Inside the hollow handle of a drive tray, a small lever must hold the handle shut until a fingertip pulls it. Its 2.8 mm pin is the datum, with x to the right and y to the back. A fixed catch, 3.6 high, comes from the left to x 1.2; its holding face is at y 8.1, and the shut handle can carry the lever 0.7 beyond it. The catch's ramp pushes the lever to the right on closing. A coil spring, 3.2 across with a 2.4 bore, presses left at y 8.1 with about 3 N and is 9 long between x 3.8 and 12.8. The room is 12.9 high. Round the lever's finger tab the handle is cut away from the top down to 6.1 below mid-height. Right of x 7.3 the cut goes back to y 2.8, for the finger; left of x 5.6 it ends in a step at y -7.6, which leans back 1° to y -7.5 at mid-height and stops the lever against the spring's push. The finger comes from the right and pulls forward on a face at y -7.5, near x 9, with 10 N at most. The hook holds 14 N. V-0 plastic is required, and 200,000 a year.

Blue V-0 polycarbonate makes the release easy to see. Nearly the whole outline is drawn along the pin, 12 mm high, so a two-plate mould with a straight pull makes it.

- **Hook:** it reaches left to x 0, an overlap of 1.2 on the catch. Its face is at y 8.8, so it drops in 0.7 before the handle's travel ends.
- **Release:** turning 19° moves the hook 8.8 × sin 19° = 2.9, well clear of the catch.
- **Tab:** it is 12.7 wide and rises above the room, to 7.8 over mid-height, to give the fingertip a broad face.
- **Hub:** 5.4 across with a straight 3.0 bore, which leaves 0.2 of running play on the pin.
- **Peg:** 2.1 across and 1.4 long, it keeps the spring's end in place.

CAD program (FreeCAD, mm):

```python
"""Latch. The pin's axis stands at LATCH_AT, not at the origin; z = 0 is mid-height."""

import math

import FreeCAD as App
import Part
from FreeCAD import Vector

DRAFT = 1
HEIGHT = 17
CATCH_TIP = -19.5
CATCH_Y = -2.9
CATCH_FRONT = -8.2
STEP_Y = -18.6
LATCH_AT = (-20.7, -11)
TAB_X0, TAB_X1, TAB_Y0, TAB_Y1, TAB_TOP = -22.8, -10.1, -21.9, STEP_Y + 0.11, 7.8  # the spring holds the tab against the step
HUB_R, NECK_W, LATCH_HALF = 2.7, 2.9, 6
OVERTRAVEL = 0.7  # the hook drops behind the catch before the handle meets its stop
HOOK_TIP, HOOK_Y = CATCH_TIP - 1.2, CATCH_Y + OVERTRAVEL
ARM_X0, ARM_X1, ARM_END = CATCH_TIP + 0.4, -16.9, -0.7
SPRING_Y = -2.9
PEG_D, PEG_L = 2.1, 1.4
RIVET_D = 2.8
RIVET_BORE = RIVET_D + 0.2


def outline(points):
    """Face at mid-height with the given corners."""
    return Part.Face(Part.makePolygon([Vector(x, y, 0) for x, y in points + points[:1]]))


def lean_in(face, height):
    """Extrudes a face up or down, narrowing by DRAFT."""
    inset = abs(height) * math.tan(math.radians(DRAFT))
    end = face.makeOffset2D(-inset).translated(Vector(0, 0, height))
    return Part.makeLoft([face.Wires[0], end.Wires[0]], True, True)


def drafted(points):
    """Extrudes an outline both ways for a mould: its walls lean in by DRAFT."""
    face = outline(points)
    return lean_in(face, LATCH_HALF).fuse(lean_in(face, -LATCH_HALF))


lx, ly = LATCH_AT
neck_x = lx + NECK_W
lean = (ARM_X1 - neck_x) / (CATCH_FRONT - ly)

# Hub, hook with its ramp, and the neck that carries the tab
hub_end_r = HUB_R - LATCH_HALF * math.tan(math.radians(DRAFT))
hub_upper = Part.makeCone(HUB_R, hub_end_r, LATCH_HALF, Vector(lx, ly, 0))
hub_lower = Part.makeCone(hub_end_r, HUB_R, LATCH_HALF, Vector(lx, ly, -LATCH_HALF))
hub = hub_upper.fuse(hub_lower)
neck = drafted([(lx, TAB_Y0 + 1), (neck_x, TAB_Y0 + 1), (neck_x, ly + 1), (lx, ly + 1)])
# The arm runs 2 mm down into the neck
arm = drafted([(ARM_X0, ly - 1), (neck_x - lean, ly - 1), (ARM_X1, CATCH_FRONT), (ARM_X1, ARM_END), (ARM_X0, ARM_END)])
hook = drafted([(ARM_X0 + 1.1, HOOK_Y), (ARM_X0 + 1.1, ARM_END), (HOOK_TIP + 0.8, ARM_END),
                (HOOK_TIP, HOOK_Y + 0.4), (HOOK_TIP, HOOK_Y)])

tab = outline([(TAB_X0, TAB_Y0), (TAB_X1, TAB_Y0), (TAB_X1, TAB_Y1), (TAB_X0 + 3.7, TAB_Y1), (TAB_X0, TAB_Y1 - 1.7)])
# Offsetting in and back out rounds the corners
tab = tab.makeOffset2D(-0.7).makeOffset2D(0.7)
tab_upper = lean_in(tab, TAB_TOP)
tab_lower = lean_in(tab, -LATCH_HALF)

peg = Part.makeCylinder(PEG_D / 2, PEG_L + 1, Vector(ARM_X1 - 1, SPRING_Y, 0), Vector(1, 0, 0))
bore = Part.makeCylinder(RIVET_BORE / 2, HEIGHT, Vector(lx, ly, -HEIGHT / 2))

result = (
    hub.fuse(neck)
    .fuse(arm)
    .fuse(hook)
    .fuse(tab_upper)
    .fuse(tab_lower)
    .fuse(peg)
    .cut(bore)
    .removeSplitter()
)
Part.show(result)
```
